We need the rim round the mouth of a gate valve's welded vacuum body, on which the removable bonnet seals. Datum is the mouth's centre.

- Below: a 304 box, 192 x 28 mm outside and 180 x 22 inside, and four 8 mm brackets at x = ±75.
- Seal: a copper frame 4 mm wide and 1.5 thick, on a line of 185 x 31 mm with 4 mm corners. It is to be bitten 0.15 mm from each side. The bonnet's own edge is sunk 0.4 mm in its face.
- Screws: ten M8 at x = -87, -42, 12, 60 and 87, y = ±22.5. Each pulls 10 kN and enters 8.3 mm.
- Dowels: two of 5 x 12 mm, at (-15, -22.5) and (36, 22.5).
- Passing through: the gate pack, 179.5 x 21.2 mm. Only its rollers are so wide, and they reach at most 9.3 mm from its middle plane.

It sees 1e-10 mbar and bakes at 250 °C. Welding will distort the body. Quantity: 600 a year.

Welding would pull a finished sealing edge out of flat. The 304 plate, 192 x 68 mm and 12.7 mm thick, is therefore laser-cut and welded on first. Its face is then milled down to 11.5 mm, and groove, mouth and holes are milled with it, in one set-up on the welded body.

The knife edge is 0.5 mm high with a 0.2 mm tip, sunk 0.4 mm below the face, where a tool laid across the rim cannot touch it. With both bites made, the faces stay 1.5 - 0.3 - 0.8 = 0.4 mm apart, so all the screws' load goes into the copper.

The screws stand 7 mm outside the seal line and bend the rim. Five of them on one side give 50 kN x 7 mm = 350 Nm. On the 10.6 mm left under the groove, 192 mm long, that is about 97 MPa. The thickness also holds the 8.3 mm of screw thread and blind holes for the dowels.

The pack has only 0.25 mm a side lengthwise, so a 1 mm chamfer leads it into the mouth.

An end mill cannot cut square corners, so the mouth's have a 2 mm radius, for a 4 mm cutter. With the pack in the middle, its rollers clear that by 0.2 mm. With the pack 0.4 mm off the middle, against one long side of the mouth, they still have 0.12 mm a side lengthwise.

The model, in CadQuery:

```python
"""Top flange."""

from math import radians, tan
import cadquery as cq

PIN_TIGHT = 0.03
BODY_W = 192
BODY_T = 28
WALL_T = 3
STRIP_T = 6
ROOM_W, ROOM_T = BODY_W - 2 * STRIP_T, BODY_T - 2 * WALL_T
RIB_W = 20
CORNER = 1.5
RIM_T = 11.5
RIM_W = BODY_T + 2 * RIB_W
LAND_L, LAND_B, LAND_R, LAND_W, LAND_H, LAND_SUNK = 185, 31, 4, 0.2, 0.5, 0.4
GASKET_W = 4
GASKET_PLAY = 0.1
LEAD_IN = 1
MOUTH_R = 2  # for a 4 mm cutter; the pack's rollers clear it
BONNET_SCREWS = [(x, y) for y in (-22.5, 22.5) for x in (-87, -42, 12, 60, 87)]
DOWELS = [(-15, -22.5), (36, 22.5)]
DOWEL_D = 5
DOWEL_SUNK = 7.5
UP = (True, True, False)


def turned(*profile):
    """A solid of revolution about Z from (radius, z) corners."""
    return cq.Workplane("XZ").polyline(profile).close().revolve(360, (0, 0), (0, 1))


def blind_hole(d, depth, wide=0, wide_depth=0):
    """A drilled hole with its point, down from z = 0; its mouth may be tapped or reamed wider."""
    mouth = [(d / 2, -wide_depth), (wide / 2, -wide_depth), (wide / 2, 0)] if wide else [(d / 2, 0)]
    return turned((0, 0), (0, -depth - d / 2 * tan(radians(20))), (d / 2, -depth), *mouth)


def land_edge(out):
    """The line of the bonnet's seal, or a line so far outside it."""
    return cq.Sketch().rect(LAND_L + 2 * out, LAND_B + 2 * out).vertices().fillet(LAND_R + out).reset()


def gasket_groove():
    """The bonnet gasket's groove, down from z = 0, with a knife edge sunk in it. Each of the two bites 0.15 and the faces stay apart,
    so all the screws' load is on the seal; drawn before they bite"""
    floor = LAND_SUNK + LAND_H

    def flank(side):
        """All that lies within one flank of the knife edge."""
        return (
            cq.Workplane("XY")
            .placeSketch(
                land_edge(side * (LAND_W / 2 + LAND_H)).moved(cq.Location((0, 0, -floor))),
                land_edge(side * LAND_W / 2).moved(cq.Location((0, 0, -LAND_SUNK))),
            )
            .loft(ruled=True)
        )

    return (
        cq.Workplane("XY")
        .placeSketch(land_edge(GASKET_W / 2 + GASKET_PLAY))
        .extrude(-floor)
        .cut(flank(1))
        .union(flank(-1))
        .cut(cq.Workplane("XY").placeSketch(land_edge(-GASKET_W / 2 - GASKET_PLAY)).extrude(-floor))
    )


def dowel_seat():
    return blind_hole(DOWEL_D - 0.2, DOWEL_SUNK + 1.2, DOWEL_D - PIN_TIGHT, DOWEL_SUNK + 0.5)


floor = RIM_T - LAND_SUNK - LAND_H
flange = (
    cq.Workplane("XY")
    .box(BODY_W, RIM_W, RIM_T, centered=UP)
    .edges("|Z")
    .chamfer(CORNER)
    .cut(gasket_groove().translate((0, 0, RIM_T)))
    .cut(cq.Workplane("XY", origin=(0, 0, floor)).placeSketch(land_edge(-GASKET_W / 2)).extrude(RIM_T))
    .cut(cq.Workplane("XY").box(ROOM_W, ROOM_T, RIM_T, centered=UP).edges("|Z").fillet(MOUTH_R))
)
room_mouth = cq.selectors.BoxSelector(
    (-ROOM_W / 2 - 0.5, -ROOM_T / 2 - 0.5, floor - 0.1),
    (ROOM_W / 2 + 0.5, ROOM_T / 2 + 0.5, floor + 0.1),
)
flange = flange.edges(room_mouth).chamfer(LEAD_IN)  # leads the gate pack in
flange = flange.cut(cq.Workplane("XY").pushPoints(BONNET_SCREWS).circle(8 / 2).extrude(RIM_T))
for x, y in DOWELS:
    flange = flange.cut(dowel_seat().translate((x, y, RIM_T)))

result = flange
```
